Over the gears of a water-resistant servo goes a cover that also hangs it in its mount and stops its shaft (x from the body's middle toward the lead, z from its underside). It sits on a deck at z 37, a 63 mm disc cut 32.4 mm wide, pulled down by 2.5 mm screws at x ±24.8, y ±11.7 with tips at z 43.8 and 200 N each; edge-fitted grommets for 5.3 mm holes in a 5 mm flange sit at x ±33.8, y ±10.6, from z 41.8. At x 15.2 come a 25.2 mm gear up to z 46.9, a 10 x 15 x 3 bearing at z 50.4 under 210 N, a 10 mm journal with a 1 mm O-ring, an arm turning above z 56.4, and a 2.5 mm stop pin at 8.9 mm radius, up to z 50.1, striking with 370 N at 100° either side of +x; 5 mm bushes at x -1.6 and -14.8 end at z 53.5, a label must show on top, and 30,000 are needed yearly.

Flanges, bearing seat, stops and screw bosses in one piece mean a moulding, in glass-filled nylon for strength. Walls are 1.6 mm and the roof 2 mm, with 0.5° of draft outside.

The grommet holes open outward through 4.2 mm throats, so grommets push in and stay. The 5 mm flanges are cored from below to a 2 mm skin, which avoids sink marks.

The bearing presses into a full round seat of 14.94 mm. Above it an 11.65 mm gland squeezes the O-ring by about 17%. Ribs tie the bearing and bush bosses together and to the walls.

A flat lug would take the stop pin on a line. Each lug is hollowed 0.4 mm to the pin's curve, backed by 2.2 mm and braced to the side wall by a strut. It still sees about 78 MPa, which needs a test. The lugs start 7.8 mm from the shaft's axis (`LUG_FROM`). From 7.3 mm their inner corners would reach nearly 0.2 mm into the path of the 15 mm bearing, which goes in from below, and would lock the mould's core under its seat; 7.8 mm clears both and leaves the hollow for the pin whole.

The screws reach 6.8 mm into 2.15 mm pilots, where they form their threads. A raised pad on the roof has a 0.2 mm recess for the label.

The model, in CadQuery:

```python
"""Top cover."""

import math
import cadquery as cq

BODY_R, BODY_W, CORNER_R = 31.5, 32.4, 0.8
RIM, WALL = 0.1, 1.7  # insets of the covers' outside, and of the inside of case and top cover
DRAFT = 0.5
INNER_DRAFT = 1
INNER_R = 0.6
LEAD_IN = 0.3
COVER_Z = 37
TOP_Z = 53.7
HEIGHT = 55.6
OUTPUT_X = 15.2
TRAVEL = 100  # degrees from neutral to each stop; the controller uses 90


class Gear:
    def __init__(self, module, teeth, shift):
        self.module = module
        self.teeth = teeth
        self.shift = shift

    @property
    def pitch_r(self):
        return self.module * self.teeth / 2

    @property
    def tip_r(self):
        return self.pitch_r + self.module * (1 + self.shift)


MOTOR_PINION, WHEEL_1 = Gear(0.3, 13, 0.35), Gear(0.3, 75, -0.35)
PINION_3, OUTPUT_GEAR = Gear(0.8, 12, 0.25), Gear(0.8, 30, -0.25)
MIDDLE_X = OUTPUT_X - OUTPUT_GEAR.pitch_r - PINION_3.pitch_r
MOTOR_X = MIDDLE_X - WHEEL_1.pitch_r - MOTOR_PINION.pitch_r
BUSH_D, BUSH_Z, BUSH_PRESS = 5, (50.4, 53.5), 0.06  # knurled
UPPER_BEARING, UPPER_BEARING_Z = (10, 15, 3), 50.4  # bore, outside, width
SEAT_PRESS = 0.06
STOP_D = 2.5
STOP_R = 8.9
SCREW_X = 24.8
SCREW_Y = 11.7
SCREW_PILOT = 2.15
PILOT_TOP = 48.8
SHAFT_GLAND_D = 11.65
SHAFT_GLAND_H = 1.3
LENGTH, FLANGE_Z, FLANGE_T, FLANGE_R = 75.7, 41.8, 5, 2.4
SLOT_X, SLOT_Y, SLOT_D, THROAT, THROAT_R = 33.8, 10.6, 5.3, 4.2, 1
EDGE_R, BLEND_R, SMALL_R = 1.8, 0.7, 0.3
COVE_ARC = 59  # degrees of each curved end that blend into the flange
CONE_Z, CONE_R = 48.6, 26.9
SLOPE_X, SLOPE = -21.6, 33
PAD_X, PAD_W, PAD_R = (-23.9, -8.6), (20.4, 26.6), (3, 0.7)  # at its nose, at its back
PAD_Z, PAD_TILT, PAD_DRAFT = 55.4, 2, 20
LABEL_RIM, LABEL_T = 0.8, 0.2
PLINTH_R, PLINTH_H, PLINTH_DRAFT = 11.1, 1, 25
TAIL_X, TAIL_R, TAIL_WAIST, TAIL_RAMP = -5.3, 14, 11, 1.5
DISC_D, SHAFT_HOLE = 18.4, 10.5
ROOF_T = 2
BOSS_Z = 50.5
BOSS_WALL = 1.7
RIB_T = 1.2
POST_R = 2.5
OUTPUT_ROOM = 0.3  # between the output gear and the screw bosses
LUG_T, LUG_Z, LUG_FROM, LUG_CRADLE, STRUT_T, STRUT_ANGLE = 2.2, 47.3, 7.8, 0.4, 1.8, 50  # the stops, each hollowed to the pin, braced to the side wall and clear of the bearing's way in
POCKET = (4.2, 5.4)
UNIT_PLAY = 0.03
SCREWS = [(sx * SCREW_X, sy * SCREW_Y) for sx in (-1, 1) for sy in (-1, 1)]
PAD_PLANE = cq.Plane(
    origin=(PAD_X[0], 0, PAD_Z),
    xDir=(1, 0, -math.tan(math.radians(PAD_TILT))),
    normal=(math.tan(math.radians(PAD_TILT)), 0, 1),
)


def tan(angle):
    return math.tan(math.radians(angle))


def level(z):
    return cq.Workplane("XY", origin=(0, 0, z))


def height(span):
    return span[1] - span[0]


def drafted(outline, z0, z1, angle):
    """The outline, true to size at z0, extruded to z1 with its walls leaning in by the angle."""
    return level(z0).placeSketch(outline).extrude(z1 - z0, taper=angle)


def pocket(outline, mouth, floor, angle):
    """The room that a core leaves: drafted, and rounded at its floor."""
    return drafted(outline, mouth, floor, angle).faces(">Z").edges().fillet(INNER_R)


def turned(*profile):
    """A solid of revolution about z from its (radius, z) corners."""
    return cq.Workplane("XZ").polyline(profile).close().revolve(360, (0, 0), (0, 1))


def plug(radius, z0, z1, angle):
    """A drafted disc about z, true to size at z0."""
    return turned((0, z0), (radius, z0), (radius - abs(z1 - z0) * tan(angle), z1), (0, z1))


def rib(centre, length, width, foot, top, angle, turn=0):
    """A rib that hangs from top to foot in z, true to size at its foot and wider above."""
    spread = 2 * (top - foot) * tan(angle)
    outline = cq.Sketch().push([centre]).rect(length + spread, width + spread, turn)
    return drafted(outline, top, foot, angle)


def blended(part, other):
    """The two joined, with a fillet where they meet."""

    def shared(edge):
        middle = cq.Vertex.makeVertex(*edge.positionAt(0.5).toTuple())
        return all(middle.distance(body.val()) < 1e-3 for body in (part, other))

    return part.union(other).edges().filter(shared).fillet(SMALL_R)


def between_corners():
    """The inside of the walls, less four blocks that are round about the case screws."""
    r, side = BODY_R - WALL, BODY_W / 2 - WALL
    x, y = SCREW_X - POST_R, SCREW_Y - POST_R
    end = math.sqrt(r**2 - y**2)
    wire = (
        cq.Workplane("XY")
        .moveTo(end, -y)
        .threePointArc((r, 0), (end, y))
        .lineTo(x, y)
        .lineTo(x, side)
        .lineTo(-x, side)
        .lineTo(-x, y)
        .lineTo(-end, y)
        .threePointArc((-r, 0), (-end, -y))
        .lineTo(-x, -y)
        .lineTo(-x, -side)
        .lineTo(x, -side)
        .lineTo(x, -y)
        .close()
        .val()
    )
    return (
        cq.Sketch()
        .face(wire)
        .vertices("not (<X or >X or <Y or >Y)")
        .fillet(POST_R)
        .reset()
        .vertices("<X or >X or <Y or >Y")
        .fillet(CORNER_R)
        .reset()
    )


def pad_outline(inset, spread=0):
    """The label pad with its nose on the y axis, inset, then spread with its corners."""
    flare = height(PAD_W) / 2 / height(PAD_X)
    shift = inset - spread
    nose, back = shift, height(PAD_X) - shift
    nose_y, back_y = (PAD_W[0] / 2 + flare * x - shift * math.hypot(1, flare) for x in (nose, back))
    return (
        cq.Sketch()
        .polygon([(nose, -nose_y), (back, -back_y), (back, back_y), (nose, nose_y), (nose, -nose_y)])
        .vertices("<X")
        .fillet(max(PAD_R[0] - inset, PAD_R[1]) + spread)
        .reset()
        .vertices(">X")
        .fillet(PAD_R[1] + spread)
        .reset()
    )


def plinth_outline():
    hollow_y = TAIL_WAIST / 2 + TAIL_R
    hollow = cq.Vector(OUTPUT_X - math.sqrt((PLINTH_R + TAIL_R) ** 2 - hollow_y**2), hollow_y, 0)
    blend = hollow + (cq.Vector(OUTPUT_X, 0, 0) - hollow).normalized() * TAIL_R
    tip = hollow_y - math.sqrt(TAIL_R**2 - (TAIL_X - hollow.x) ** 2)
    wire = (
        cq.Workplane("XY")
        .moveTo(TAIL_X, -tip)
        .threePointArc((hollow.x, -TAIL_WAIST / 2), (blend.x, -blend.y))
        .threePointArc((OUTPUT_X + PLINTH_R, 0), (blend.x, blend.y))
        .threePointArc((hollow.x, TAIL_WAIST / 2), (TAIL_X, tip))
        .close()
        .val()
    )
    return cq.Sketch().face(wire)


def slot_outline(spread):
    """A flange's screw slot about its centre, open towards +x."""
    r, throat = SLOT_D / 2 + spread, THROAT / 2 + spread
    neck = math.sqrt(r**2 - throat**2)
    wire = (
        cq.Workplane("XY")
        .moveTo(neck, throat)
        .threePointArc((-r, 0), (neck, -throat))
        .lineTo(SLOT_D, -throat)
        .lineTo(SLOT_D, throat)
        .close()
        .val()
    )
    return cq.Sketch().face(wire).vertices("<X").fillet(THROAT_R - spread).reset()


def slope_cut(inset):
    """What the sloping end takes off."""
    plane = cq.Plane(origin=(SLOPE_X, 0, TOP_Z), xDir=(0, 1, 0), normal=(-tan(SLOPE), 0, 1))
    return cq.Workplane(plane).workplane(offset=-inset).rect(2 * LENGTH, 2 * LENGTH).extrude(LENGTH)


def cone_cut(inset):
    """What the conical lead end takes off."""
    rise = (TOP_Z - CONE_Z) / (BODY_R - RIM - CONE_R)
    r = CONE_R - inset * math.hypot(1, 1 / rise)
    return (
        cq.Workplane("YZ")
        .polyline([(r - 1, TOP_Z + rise), (LENGTH / 2, TOP_Z - (LENGTH / 2 - r) * rise), (LENGTH / 2, TOP_Z + rise)])
        .close()
        .revolve(180, (0, 0), (0, -1))
    )


def cover_skin():
    """The top cover's outside. The sides are drafted from the rim, the ends both ways from under the flanges."""
    r, half, flange_top = BODY_R - RIM, BODY_W / 2 - RIM, FLANGE_Z + FLANGE_T
    top_half = half - (TOP_Z - COVER_Z) * tan(DRAFT)
    sides = (
        cq.Workplane("YZ")
        .polyline([(-half, COVER_Z), (half, COVER_Z), (top_half, TOP_Z), (-top_half, TOP_Z)])
        .close()
        .extrude(LENGTH, both=True)
        .edges("|X and >Z")
        .fillet(EDGE_R)
    )
    skirt = (
        plug(r, FLANGE_Z, COVER_Z, DRAFT)
        .rotate((0, 0, 0), (0, 0, 1), 90)
        .intersect(sides)
        .edges("not (<Z or >Z)")
        .fillet(CORNER_R)
    )

    def at_ends(edge):
        middle = edge.positionAt(0.5)
        return middle.z > FLANGE_Z + 1 and abs(middle.x) > -SLOPE_X - 0.1

    dome = (
        plug(r, FLANGE_Z, TOP_Z + 1, DRAFT)
        .rotate((0, 0, 0), (0, 0, 1), 90)
        .intersect(sides)
        .cut(cone_cut(0))
        .cut(slope_cut(0))
        .edges()
        .filter(at_ends)
        .fillet(BLEND_R)
    )

    ears = (
        cq.Sketch()
        .rect(LENGTH, 2 * (half - (FLANGE_Z - COVER_Z) * tan(DRAFT)))
        .vertices()
        .fillet(FLANGE_R)
        .reset()
    )
    slots = (
        drafted(slot_outline(FLANGE_T * tan(DRAFT)), flange_top, FLANGE_Z, DRAFT)
        .translate((SLOT_X, SLOT_Y, 0))
        .mirror("XZ", union=True)
        .mirror("YZ", union=True)
    )
    flanges = drafted(ears, FLANGE_Z, flange_top, DRAFT).cut(slots).faces(">Z").edges().fillet(SMALL_R)

    ramp = (
        cq.Workplane("XZ")
        .polyline([(TAIL_X, TOP_Z), (TAIL_X + 2 * TAIL_RAMP, TOP_Z + 2 * PLINTH_H), (TAIL_X, TOP_Z + 2 * PLINTH_H)])
        .close()
        .extrude(PLINTH_R, both=True)
    )
    disc = level(TOP_Z).center(OUTPUT_X, 0).circle(DISC_D / 2).extrude(HEIGHT - TOP_Z)
    plinth = (
        drafted(plinth_outline(), TOP_Z, TOP_Z + PLINTH_H, PLINTH_DRAFT)
        .cut(ramp)
        .faces(">Z")
        .edges()
        .fillet(SMALL_R)
        .union(disc)
        .faces(">Z")
        .edges()
        .fillet(SMALL_R)
    )

    label = level(-LABEL_T).placeSketch(pad_outline(LABEL_RIM)).extrude(2 * LABEL_T)
    pad = (
        drafted(pad_outline(0, FLANGE_T * tan(PAD_DRAFT)), -FLANGE_T, 0, PAD_DRAFT)
        .faces(">Z")
        .edges()
        .fillet(SMALL_R)
        .cut(label)
    )
    pad = cq.Workplane(obj=pad.val().moved(PAD_PLANE.location))

    cove_r = r - FLANGE_T * tan(DRAFT)
    cove_section = (
        cq.Sketch()
        .circle(SMALL_R * 0.8)
        .push([(SMALL_R, SMALL_R)])
        .circle(SMALL_R * 1.02, mode="s")
        .reset()
    )
    cove = (
        cq.Workplane("XZ", origin=(cove_r, 0, flange_top))
        .placeSketch(cove_section)
        .revolve(COVE_ARC, (-cove_r, 0), (-cove_r, 1))
        .rotate((0, 0, 0), (0, 0, 1), -COVE_ARC / 2)
    )

    skin = blended(dome, pad)
    skin = blended(skin, plinth)
    return skin.union(flanges).union(cove).union(cove.mirror("YZ")).union(skirt)


def cover_hollow():
    """The gear chamber with its bearing pocket, bush seats, ribs, stop lugs and screw holes"""
    ceiling, bearing_r, bearing_top = TOP_Z - ROOF_T, (UPPER_BEARING[1] - SEAT_PRESS) / 2, UPPER_BEARING_Z + UPPER_BEARING[2]
    pins = MIDDLE_X, MOTOR_X

    spine = BODY_R + OUTPUT_X - MOTOR_X
    bosses = (
        plug(UPPER_BEARING[1] / 2 + BOSS_WALL, BOSS_Z, TOP_Z, -INNER_DRAFT)
        .translate((OUTPUT_X, 0, 0))
        .union(rib((MOTOR_X + spine / 2, 0), spine, RIB_T, BOSS_Z, TOP_Z, INNER_DRAFT))
    )
    for x in pins:
        bosses = bosses.union(plug(BUSH_D / 2 + BOSS_WALL, BOSS_Z, TOP_Z, -INNER_DRAFT).translate((x, 0, 0)))
        bosses = bosses.union(rib((x, 0), RIB_T, BODY_W, BOSS_Z, TOP_Z, INNER_DRAFT))

    lug_top, reach = ceiling + 1, BODY_W / 2
    strut_x = STOP_R + reach / 2 * math.cos(math.radians(STRUT_ANGLE))
    strut_y = (STOP_D + LUG_T) / 2 + reach / 2 * math.sin(math.radians(STRUT_ANGLE))
    lug = (
        rib((LUG_FROM + reach / 2, (STOP_D + LUG_T - LUG_CRADLE) / 2), reach, LUG_T + LUG_CRADLE, LUG_Z, lug_top, DRAFT)
        .union(rib((strut_x, strut_y), reach, STRUT_T, LUG_Z, lug_top, DRAFT, STRUT_ANGLE))
        .cut(plug(STOP_D / 2 + UNIT_PLAY, LUG_Z, lug_top, DRAFT).translate((STOP_R, -UNIT_PLAY, 0)))
        .rotate((0, 0, 0), (0, 0, 1), TRAVEL)
        .translate((OUTPUT_X, 0, 0))
    )

    gear_room = (
        plug(OUTPUT_GEAR.tip_r + OUTPUT_ROOM, COVER_Z, LUG_Z + INNER_R, DRAFT)
        .faces(">Z")
        .edges()
        .fillet(INNER_R)
        .translate((OUTPUT_X, 0, 0))
    )
    pad_room = drafted(
        pad_outline(ROOF_T + 1, (ceiling + 1 - BOSS_Z) * tan(INNER_DRAFT)), BOSS_Z, ceiling + 1, INNER_DRAFT
    ).translate((PAD_X[0] + 1, 0, 0))
    bearing_seat = turned(
        (0, BOSS_Z), (bearing_r + LEAD_IN, BOSS_Z), (bearing_r, BOSS_Z + LEAD_IN), (bearing_r, bearing_top),
        (SHAFT_GLAND_D / 2 + LEAD_IN, bearing_top), (SHAFT_GLAND_D / 2, bearing_top + LEAD_IN), (SHAFT_GLAND_D / 2, bearing_top + SHAFT_GLAND_H),
        (SHAFT_HOLE / 2, bearing_top + SHAFT_GLAND_H), (SHAFT_HOLE / 2, HEIGHT), (0, HEIGHT),
    ).translate((OUTPUT_X, 0, 0))

    hollow = (
        pocket(between_corners(), COVER_Z, ceiling, DRAFT)
        .union(gear_room)
        .cut(cone_cut(ROOF_T))
        .cut(slope_cut(ROOF_T))
        .union(pad_room)
        .cut(bosses)
        .cut(lug)
        .cut(lug.mirror("XZ"))
        .union(bearing_seat)
    )
    for x in pins:
        hollow = hollow.union(seat(BUSH_D - BUSH_PRESS, BOSS_Z, BUSH_Z[1]).translate((x, 0, 0)))
    for x, y in SCREWS:
        hollow = hollow.union(seat(SCREW_PILOT, COVER_Z, PILOT_TOP, DRAFT).translate((x, y, 0)))

    # core the flanges out from below
    outline = cq.Sketch().rect(*POCKET).vertices().fillet(CORNER_R).reset()
    core = pocket(outline, FLANGE_Z, FLANGE_Z + FLANGE_T - ROOF_T, INNER_DRAFT)
    core_x, core_y = (LENGTH - 2 * BOSS_WALL - POCKET[0]) / 2, (POCKET[1] + BOSS_WALL) / 2
    for x in (-core_x, core_x):
        for y in (-core_y, core_y):
            hollow = hollow.union(core.translate((x, y, 0)))
    return hollow


def seat(d, mouth, floor, taper=0, lead=LEAD_IN):
    """A blind hole from mouth to floor in z, with its lead-in."""
    step = math.copysign(lead, floor - mouth)
    return turned((0, mouth), (d / 2 + lead, mouth), (d / 2, mouth + step), (d / 2 - abs(floor - mouth) * tan(taper), floor), (0, floor))


result = cover_skin().cut(cover_hollow())
```
